Where a connector plug has its contact pins, the hand of this display figure has five fingers. The part wanted here holds them in the hand's shell, and there are two hands.

- Fingers: bent metal wire, 4 mm thick, entering 14 mm deep from the front. They stand on a 26.5 mm circle, 72° apart, the first at 180°.
- Each finger must be held against turning and pulling out, and be replaceable singly with the part out of the hand.
- Shell: bore 52.6 mm, hollow behind. The seat is two flat bosses, 7 mm wide, one under each screw. Two 2.9 × 25 mm tapping screws hold the part from the front, 21.5 mm off the axis at 20° and 200°.
- The front must stay 2 mm behind the shell's rim, which lies 18 mm above the seat.
- Load: an object of 0.5 kg, gripped by two fingers up to 40 mm from where they leave the face.
- Indoor use; nothing is live.

Five wires in a round bore call for a disc, turned from acetal rod. Acetal cuts cleanly, takes threads and needs no paint. The disc is 52 mm across and 16 mm thick, which gives 0.3 mm a side in the shell and leaves the face 2 mm below the rim.

The payload gives 5 N × 40 mm = 0.2 N m, or 0.1 N m per gripping finger. Over two thirds of the 14 mm depth that is a couple of about 11 N, so a close hole of 4.2 mm suffices. Its mouth is countersunk to 6.4 mm.

A press fit would not let a finger be changed. Instead an M4 set screw comes in from the rim to each finger, 7 mm below the face. The thread runs 3.6 mm past the finger's near side, and its drilled hole 1.2 mm further, so the tap has somewhere to end.

The two 3.4 mm screw holes lie between these threads, with at least 2.2 mm of acetal left. Both rims have 0.6 mm chamfers.

CAD program (build123d, mm):

```python
"""Contact carrier. Its face is z = 0. Each finger is held by a terminal screw."""

from math import cos, radians, sin
from build123d import *

m3_clear = 3.4
contact_circle = 26.5
carrier_d = 52
carrier_t = 16
carrier_screw_r = 21.5
carrier_screw_turn = 20
contact_d, contact_mouth_d, terminal_z, carrier_edge = 4.2, 6.4, -7, 0.6
terminal_tap_l, terminal_drill_l = 3.6, 4.8  # past the finger's near side
finger_d = 4
MIN = (Align.CENTER, Align.CENTER, Align.MIN)
MAX = (Align.CENTER, Align.CENTER, Align.MAX)
CUT = Mode.SUBTRACT


def polar(r, angle):
    """A point at r, turned by angle from +y."""
    return (-r * sin(radians(angle)), r * cos(radians(angle)))


carrier_screws = [polar(carrier_screw_r, carrier_screw_turn + 180 * k) for k in range(2)]
contacts = [polar(contact_circle / 2, 180 + 72 * k) for k in range(5)]
terminal_screws = [Rot(0, 0, 180 + 72 * k) * Pos(0, contact_circle / 2 + finger_d / 2, terminal_z) * Rot(-90, 0, 0) for k in range(5)]

with BuildPart() as part:
    Cylinder(carrier_d / 2, carrier_t, align=MAX)
    chamfer(part.edges().filter_by(GeomType.CIRCLE), carrier_edge)
    with Locations(*contacts):
        CounterSinkHole(contact_d / 2, contact_mouth_d / 2, counter_sink_angle=90)
    with Locations(*carrier_screws):
        Hole(m3_clear / 2)
    with Locations(*terminal_screws):
        Cylinder(2, 14, align=MIN, mode=CUT)
        Cylinder(2, terminal_tap_l, align=MAX, mode=CUT)
        Cylinder(1.65, terminal_drill_l, align=MAX, mode=CUT)

result = part.part
```
